Cover for a laser scanner that spins at 320 rpm in a robot's turret. Heights are from the floor, radii from the spin axis. It mounts on a rotor of radius 30.6 whose top face is at z 72.5, with three screw places at radius 24.3, at 90, 210 and 330 degrees; 2.2 mm screws come up from below. The scanner is 55 mm wide at its foot and 42 above, its body lies between y -8 and 14, and it reaches z 86.5. It looks toward +y through two lenses, 8 mm across, at x ±14, z 81, whose faces lie at y 28. Nothing else may touch: a fixed ring of radius 37.7 surrounds it at z 74.5 to 77, a fixed lamp board of inner radius 35.4 begins at z 86.8, and the cap's ceiling is at z 90.6. Dust must stay off the scanner. 100,000 a year.

The cover is a round cup, so it looks the same at every angle and stirs little air as it spins. The load is only its own weight and the pull of the spin, about four times as much at the rim, and black ABS with a 1.6 mm wall is enough.

Below, its radius of 36.5 clears the fixed ring by 1.2 mm. Under the lamp board it steps in to 34.5, which leaves 0.9 mm beside the board and 0.8 mm below it. The top ends at z 89.6, 1 mm under the ceiling. The skirt hangs 2 mm below the rotor's top face, so dust has no straight way in from the side. From below, a ring 4.3 mm wide stays open between rotor and skirt, and some dust can still rise through it. To close it, a flat foam ring 2 mm thick, from radius 30 to 36.3, must be glued under the skirt's edge; it grips the rotor's rim and turns with it, so nothing rubs. The model still lacks this foam ring.

Two open windows, 12 mm wide and 7.6 mm high, face the lenses, which can still gather some dust. Both are cut parallel to y, so a single slide forms them. Round windows of 7.6 mm would be too narrow: they would hide the outer 0.2 mm of each 8 mm lens, a tenth of its area, and more when it looks aslant at something near. So each window reaches 6 mm to either side of its lens's axis, 2 mm past the lens. The wall's outside is up to 7.4 mm ahead of the lenses, so a lens sees a spot straight ahead of the other one with its full width from about 9 cm on. The height of 7.6 mm hides only about 1% of the lens. These windows are nearly twice as open as round ones, and let in more dust. Three bosses inside reach down to the rotor and take the screws. They are cored from the top, so that no thick plastic leaves sink marks.

CAD program (build123d, mm):

```python
"""Lidar hood."""

from math import acos, cos, radians, sin, tan
from build123d import *

DEEP = 0.6
LEAD = 0.3  # lead-in chamfer of the screw holes
PILOT_2 = 0.85
CAP_TOP = 93
HOOD_R = 36.5
HALO_BOARD_Z = 86.8
HALO_BOARD_IN = 35.4
ROTOR_TOP = 72.5
HOOD_SCREW_R = 24.3
HOOD_SCREW_ANGLES = (210, 330, 90)
CUT = Mode.SUBTRACT


def polar(r, angle):
    return r * cos(radians(angle)), r * sin(radians(angle))


def lean(height, draft=DEEP):
    return height * tan(radians(draft))


def closed(runs):
    """A face from runs of one point (a corner) or three (an arc), joined by lines."""
    runs, edges = [[Vector(*p) for p in run] for run in runs], []
    for run, following in zip(runs, runs[1:] + runs[:1]):
        if len(run) == 3:
            edges.append(Edge.make_three_point_arc(*run))
        if (run[-1] - following[0]).length > 1e-5:
            edges.append(Edge.make_line(run[-1], following[0]))
    return Face(Wire(edges))


def outline(*corners):
    """A face through corners (x, y) or (x, y, radius)."""
    runs = []
    for before, corner, after in zip(corners[-1:] + corners[:-1], corners, corners[1:] + corners[:1]):
        at, r = Vector(*corner[:2]), corner[2] if len(corner) > 2 else 0
        a, b = ((Vector(*p[:2]) - at).normalized() for p in (before, after))
        half = acos(max(-1, a.dot(b))) / 2
        runs.append([at + a * (r / tan(half)), at + (a + b).normalized() * (r / sin(half) - r), at + b * (r / tan(half))] if r else [at])
    return closed(runs)


def turned(*profile):
    """A profile of (r, z) or (r, z, corner radius), revolved about z."""
    return Solid.revolve(outline(*profile).moved(Plane.XZ.location), 360, Axis.Z)


def peg(r, start, end, at=(0, 0), draft=0, along="z"):
    """A round peg or hole from start to end, narrowing by the draft."""
    place, sign = {"z": (Plane.XY, 1), "x": (Plane.YZ, 1), "y": (Plane.XZ, -1)}[along]
    return turned((0, sign * start), (r, sign * start), (r - lean(abs(end - start), draft), sign * end), (0, sign * end)).moved(place.location * Pos(*at))


def pilot(r, mouth, end, at=(0, 0), lead=LEAD):
    """A drafted hole with a lead-in chamfer at its mouth."""
    way = 1 if end > mouth else -1
    return turned((0, mouth), (r + lead, mouth), (r, mouth + way * lead), (r - lean(abs(end - mouth) - lead), end), (0, end)).moved(Pos(*at))


def both(*solids):
    """The features, and their mirror images across x = 0."""
    return [*solids, *(s.mirror(Plane.YZ) for s in solids)]


HOOD_SCREWS = [polar(HOOD_SCREW_R, a) for a in HOOD_SCREW_ANGLES]
LASER_Z, LASER_X = 81, 14

top, shoulder, crown = CAP_TOP - 3.4, HALO_BOARD_Z - 0.8, HALO_BOARD_IN - 0.9  # it steps in under the cap's lamp board
with BuildPart() as hood:
    add(turned((0, top), (crown - 0.1, top, 1.5), (crown, shoulder), (HOOD_R - 0.3, shoulder - 0.3), (HOOD_R, ROTOR_TOP - 2), (HOOD_R - 1.6, ROTOR_TOP - 2), (HOOD_R - 1.9, shoulder - 1.6), (crown - 1.6, shoulder - 1.4), (crown - 1.7, top - 1.6, 0.6), (0, top - 1.6)))
    with Locations(*HOOD_SCREWS):
        add(peg(2.4, top - 1.6, ROTOR_TOP, draft=DEEP))
        add([pilot(PILOT_2, ROTOR_TOP, ROTOR_TOP + 7), peg(1.3, top, ROTOR_TOP + 8.5, draft=DEEP)], mode=CUT)
    # The windows are wider than the 8 mm lenses, which also look aslant at near things
    window = outline(*((LASER_X + x, LASER_Z + z, 3) for x, z in ((-6, -3.8), (6, -3.8), (6, 3.8), (-6, 3.8))))
    add(both(Solid.extrude(window.moved(Pos(Y=25) * Plane.XZ.location), Vector(0, 15, 0))), mode=CUT)

result = hood.part
```
